The upper head of a disk drive sits on a plastic arm that must lift 8.5 degrees from level and come back to the same track each time. This piece is the hinge between arm and carriage.

Datum: hinge line and arm's centre line; the arm points toward -x.

- Carriage: flat seat from x 1.2 to 7.7, y -7.3 to 9.5, under a clamp whose edge is at x 1.7; two M2 screws at x 4.7, y ±4.5.
- Arm: glass-filled resin, 2 mm thick, beginning at x -3; root 14.6 mm wide.
- No play and no sideways movement of the arm.
- Lift: about 1 N upward on the arm, 16.5 mm to one side of the centre line.
- The arm is level when a disk is in.
- Lifted once for each disk.
- 300,000 a year.

A pin hinge has play, and play here is track error. A flat spring has none, and it is stiff sideways. I stamp it from hard 301 stainless strip, 0.12 mm thick, and mould the arm round its front 3 mm.

It is flat when free, so it is unstressed while reading. Lifted, it bends 0.148 rad over the free 4.7 mm between clamp and arm: 193,000 x 0.06 x 0.148 / 4.7, about 365 MPa.

The lift comes from one side and twists the arm. So a window splits the leaf into two legs, each 4.7 mm wide, with their middles 8.7 mm apart. The twist loads them with 16.5 / 8.7 = 1.9 N, up on one and down on the other, and adds about 400 MPa. That makes some 770 MPa, and with the smaller loads I estimate 850: work for hard strip only, and its life is to be tested.

The window runs 1.2 mm into the arm, where the resin flows through and locks. Two 2.2 mm holes take the screws.

The part in OpenSCAD (millimetres):

```openscad
// Hinge leaf, drawn as the lifted arm bends it, by 8.5 degrees; it is stamped flat and left flat.

$fn = 96;

SIDES = [-1, 1]; // near, far

function polar(centre, radius, angle) = centre + radius * [cos(angle), sin(angle)];

CLEAR = 2.2; // clearance hole for M2
AXIS = 1.5;
SEAT_X = [-31.3, -24.8];
HINGE = [-32.5, AXIS, 21.45];
ARM_TILT = 8.5;
LEAF_T = 0.12;
LEAF_R = 24;
LEAF_IN_ARM = 6;
LEAF_HALF = [2, 6.7];
LEAF_WINDOW = [-4.2, 2.3]; // two long legs, set apart against the lifting tab's twist
CLAMP_SCREWS = [for (s = SIDES) [-27.8, AXIS + s * 4.5]];

rear = SEAT_X[1] - HINGE[0];
tip = polar([0, 0], LEAF_IN_ARM, 180 - ARM_TILT);
half = LEAF_T / 2;
bend = [LEAF_R * tan(ARM_TILT / 2), LEAF_R]; // centre of the knee's arcs
inner = LEAF_R - half;
outer = LEAF_R + half;
bend_steps = 16;

module leaf() {
    rotate([90, 0, 0])
        linear_extrude(2 * LEAF_HALF[1], center = true)
            polygon(concat(
                [[rear, half]],
                [for (i = [0 : bend_steps]) polar(bend, inner, 270 - ARM_TILT * i / bend_steps)],
                [polar(tip, half, 90 - ARM_TILT), polar(tip, -half, 90 - ARM_TILT)],
                [for (i = [bend_steps : -1 : 0]) polar(bend, outer, 270 - ARM_TILT * i / bend_steps)],
                [[rear, -half]]
            ));
}

// the arm's resin keys through its front end
module window() {
    translate([(LEAF_WINDOW[0] + LEAF_WINDOW[1]) / 2, 0, 0])
        linear_extrude(4, center = true)
            offset(r = 0.5) offset(delta = -0.5)
                square([LEAF_WINDOW[1] - LEAF_WINDOW[0], 2 * LEAF_HALF[0]], center = true);
}

module screws() {
    for (p = CLAMP_SCREWS)
        translate([p[0] - HINGE[0], p[1] - AXIS, 0])
            cylinder(h = 4, d = CLEAR, center = true);
}

difference() {
    leaf();
    window();
    screws();
}
```
